- Purpose: first gear of a robot wrist drive, mounted on a small servo motor.
- All distances are from the motor's mounting face, along its shaft.
- Shaft 19 mm, ending at 35 mm, with an M5 end thread. Key 6 mm wide, 2.5 mm proud, from 7 to 28 mm.
- Mating wheel: module 1.5, 80 teeth, 20°, from 42 to 54 mm, on a parallel axis 87 mm away.
- A second wheel on that same axis, 123 mm across and with the same module and teeth, turns between 26 and 38 mm and must not be touched in running.
- A third one begins at 61 mm.
- Motor and pinion go in together through a 60 mm hole, when the wheels are already in place.
- Torque peaks at 6.8 N m, both ways; speed up to 3,900 rpm; grease.
- Mesh backlash up to 0.1 mm.
- 400 pieces a year.

With 87 mm between axes the pinion has 2 x 87 / 1.5 − 80 = 36 teeth. Its 57 mm tip just passes the 60 mm hole.

The second wheel decides the shape. Its rim comes within 87 − 61.5 = 25.5 mm of the motor's axis, so full-length teeth would mesh with it too and tie the two wheels together. I put 13 mm of teeth at the far end, 0.5 mm over the mating wheel at each side, on a hub of only 32 mm. That clears the rim by 9.5 mm. On the way in, the pinion's teeth overlap the rim by 3 mm and slide through its gaps, which they fit; at 41.5 mm they are past it.

The hub is 49.5 mm long with its teeth and starts 5 mm from the motor. The blind 19 mm bore stops on the shaft's end. A 26 mm groove lets the slotting tool run out of the keyway and leaves 3 mm of wall. A 4 mm web takes the M5 end screw, reached through an 11 mm counterbore.

Tooth load is 6.8 / 0.027 = 250 N. 16MnCr5, hobbed, case-hardened and ground, resists wear at this speed and holds the backlash.

The part in build123d (millimetres):

```python
"""Bend pinion. z = 0 is the hub's end, 5 mm from the motor's mounting face; z points away from the motor."""

import math
from typing import NamedTuple
from build123d import *

Z = Vector(0, 0, 1)


class Wheels(list):
    """An outline drawn anticlockwise round circles (u, v, radius), like a belt; a negative radius is a hollow."""

    def circles(self, inset):
        return [(Vector(u, v), r - inset) for u, v, r in self]

    def face(self, inset=0):
        circles, normals, edges = self.circles(inset), [], []
        pairs = list(zip(circles, circles[1:] + circles[:1]))
        for (a, ra), (b, rb) in pairs:
            normals.append((b - a).normalized().rotate(Axis.Z, -math.degrees(math.acos((ra - rb) / (b - a).length))))
        for k, ((a, ra), (b, rb)) in enumerate(pairs):
            before, after = normals[k - 1], normals[k]
            if ra:
                edges.append(Edge.make_tangent_arc(a + before * ra, Z.cross(before), a + after * ra))
            edges.append(Edge.make_line(a + after * ra, b + after * rb))
        return Face(Wire(edges))


class Corners(Wheels):
    """An outline drawn anticlockwise through corners (u, v, radius)."""

    def circles(self, inset):
        points, out = [Vector(u, v) for u, v, _ in self], []
        for k, (_, _, r) in enumerate(self):
            a, b = (points[k] - points[k - 1]).normalized(), (points[(k + 1) % len(self)] - points[k]).normalized()
            if r:
                r = max(r - inset, min(r, 3) / 2) if a.cross(b).Z > 0 else -r - inset
            out.append((points[k] + Z.cross(a + b) * ((r + inset) / (1 + a.dot(b))), r))
        return out


def oblong(u0, v0, u1, v1, r=0):
    return Corners([(u0, v0, r), (u1, v0, r), (u1, v1, r), (u0, v1, r)])


CLEARANCE = {3: 3.4, 4: 4.5, 5: 5.5, 6: 6.6, 8: 9, 10: 11, 12: 13.5, 16: 17.5, 20: 22}


class Round(NamedTuple):
    """A turned piece from z = 0 up: (diameter, where it ends) outside and inside."""
    outside: list
    inside: list = ()
    edge: float = 0.5
    neck: tuple = ()  # the groove in which a hob runs out or a set screw bears: diameter, from, to
    relief: tuple = ()  # the groove in a blind bore in which a slotting tool runs out

    @property
    def length(self):
        return self.outside[-1][1]

    def contour(self, inner=False):
        """(diameter, z) along the outside or the bore, with a chamfer on each edge that stands proud."""
        steps, sign, points, start = (self.inside or [(0, self.length)]) if inner else self.outside, -1 if inner else 1, [], 0
        for k, (d, end) in enumerate(steps):
            a, b = (min(self.edge, max(sign * (d - steps[n][0]) / 4, 0)) if 0 <= n < len(steps) else self.edge for n in (k - 1, k + 1))
            plain = inner and d < 11.5  # a drilled hole
            points += [(d - 2 * sign * a, start), (d, start + a)] if a and not plain else [(d, start)]
            points += [(d, end - b), (d - 2 * sign * b, end)] if b and not plain else [(d, end)]
            start = end
        return points


class Motor(NamedTuple):
    name: str
    square: float
    flange: float
    pilot: float
    pcd: float
    m: int
    shaft: float
    shaft_length: float
    end_m: int
    lengths: tuple  # to the end of stator, brake and encoder
    encoder: float
    grams: int
    hand: int  # the side that its round sockets face; 0: flat sockets that face the flange
    socket: int = 0  # thread of its round power socket


KEYS = {12: (4, 4, 2.5), 17: (5, 5, 3), 19: (6, 6, 3.5), 24: (8, 7, 4), 25: (8, 5, 3.1), 35: (10, 8, 5)}  # DIN 6885 (25: its low form) by shaft: width, height, depth in the shaft
SMALL = Motor("AC servo motor 200 V 1 kW 3.2 N m, 5000 rpm at most, 24 V brake, 17-bit absolute encoder, shaft seal", 80, 8, 70, 90, 5, 19, 35, 5, (105, 138, 164), 70, 3700, 0)
WRIST_MODULE = 1.5
WRIST_TEETH = (36, 80)
BACKLASH = 0.1  # by which teeth are thinned, in mm, where no other value is given
GROUND_BACKLASH = 0.025  # the same for the spur gears, in modules: their flanks are ground after hardening


def tip(module, teeth):
    return module * (teeth + 2)


PINION_TIP = tip(WRIST_MODULE, WRIST_TEETH[0])
FACE_WIDTH = 12
PINION_GRIP = 4
WRIST_PINIONS = [Round([(32, n - FACE_WIDTH - 1), (PINION_TIP, n)], [(SMALL.shaft, 30), (5.5, 30 + PINION_GRIP), (11, n)][:3 if n > 34 else 2], relief=(26, 26, 30))
                 for n in (68.5, 49.5, 34)]


def turned(profile, plane=Plane.XY, mode=Mode.ADD):
    """Revolves (diameter, height) points about the plane's normal."""
    section = Face(Wire.make_polygon([plane.from_local_coords((d / 2, 0, h)) for d, h in profile]))
    revolve(section, Axis(plane.origin, plane.z_dir), mode=mode)


def disc(d, z0, z1, plane=Plane.XY, bore=0, mode=Mode.ADD):
    turned([(bore, z0), (d, z0), (d, z1), (bore, z1)], plane, mode)


def prism(outline, plane, height, inset=0, mode=Mode.ADD):
    extrude(plane * outline.face(inset), height, dir=plane.z_dir, mode=mode)


def holes(profile, planes):
    with BuildPart() as tool:
        turned(profile)
    add([tool.part.moved(p.location) for p in planes], mode=Mode.SUBTRACT)


def passed(*sets):
    """Clearance holes, with their spot faces or counterbores."""
    for b in sets:
        d, (wide, high) = CLEARANCE[b.m], b.spot or (0, 0)
        holes([(0, 0), (d, 0), (d, b.grip), *([(wide, b.grip), (wide, b.grip + high)] if b.spot else []), (0, b.grip + high)], b.planes())


def lathed(shape):
    turned(shape.contour() + shape.contour(inner=True)[::-1])
    if shape.neck:
        disc(2 * shape.neck[0], *shape.neck[1:], bore=shape.neck[0], mode=Mode.SUBTRACT)
    if shape.relief:
        disc(*shape.relief, mode=Mode.SUBTRACT)


def keyway_reach(shaft):
    _, height, sunk = KEYS[shaft]
    return shaft / 2 - sunk + height + 0.3


def keyway(shaft, z0, z1, plane=Plane.XY):
    """In a hub, toward +x."""
    prism(oblong(0, -KEYS[shaft][0] / 2, keyway_reach(shaft), KEYS[shaft][0] / 2), plane.offset(z0), z1 - z0, mode=Mode.SUBTRACT)


def half_tooth(module, teeth, r, backlash=BACKLASH):
    """Half the angle, in degrees, that a 20 degree involute tooth takes at radius r."""
    def involute(a):
        return math.tan(a) - a
    pitch, pressure = module * teeth / 2, math.radians(20)
    return math.degrees((math.pi * module / 2 - backlash) / (2 * pitch) + involute(pressure) - involute(math.acos(min(pitch * math.cos(pressure) / r, 1))))


def hobbed(module, teeth, z0, z1, backlash=BACKLASH):
    """Cuts the tooth gaps; a tooth stands on +x."""
    pitch = module * teeth / 2
    radii = (pitch - 1.25 * module, pitch, pitch + 1.05 * module)
    lower = [Vector(r, 0, z0).rotate(Axis.Z, half_tooth(module, teeth, r, backlash)) for r in radii]
    upper = [Vector(r, 0, z0).rotate(Axis.Z, 360 / teeth - half_tooth(module, teeth, r, backlash)) for r in radii]
    gap = Face(Wire([Edge.make_three_point_arc(*lower), Edge.make_tangent_arc(lower[2], Z.cross(lower[2]), upper[2]), Edge.make_three_point_arc(*upper[::-1]), Edge.make_line(upper[0], lower[0])]))
    extrude([gap.rotate(Axis.Z, 360 * k / teeth) for k in range(teeth)], z1 - z0, dir=Z, mode=Mode.SUBTRACT)


def spur_gear(shape, module, teeth, z0, z1, shaft=0, keyed=(), bolts=None):
    with BuildPart() as gear:
        lathed(shape)
        if shaft:
            keyway(shaft, *keyed)
        if bolts:
            passed(bolts)
        hobbed(module, teeth, z0, z1, GROUND_BACKLASH * module)
    return gear.part


shape = WRIST_PINIONS[1]
module = WRIST_MODULE
teeth = WRIST_TEETH[0]

result = spur_gear(shape, module, teeth, shape.outside[0][1], shape.length, shape.inside[0][0], (0, shape.relief[1]))
```
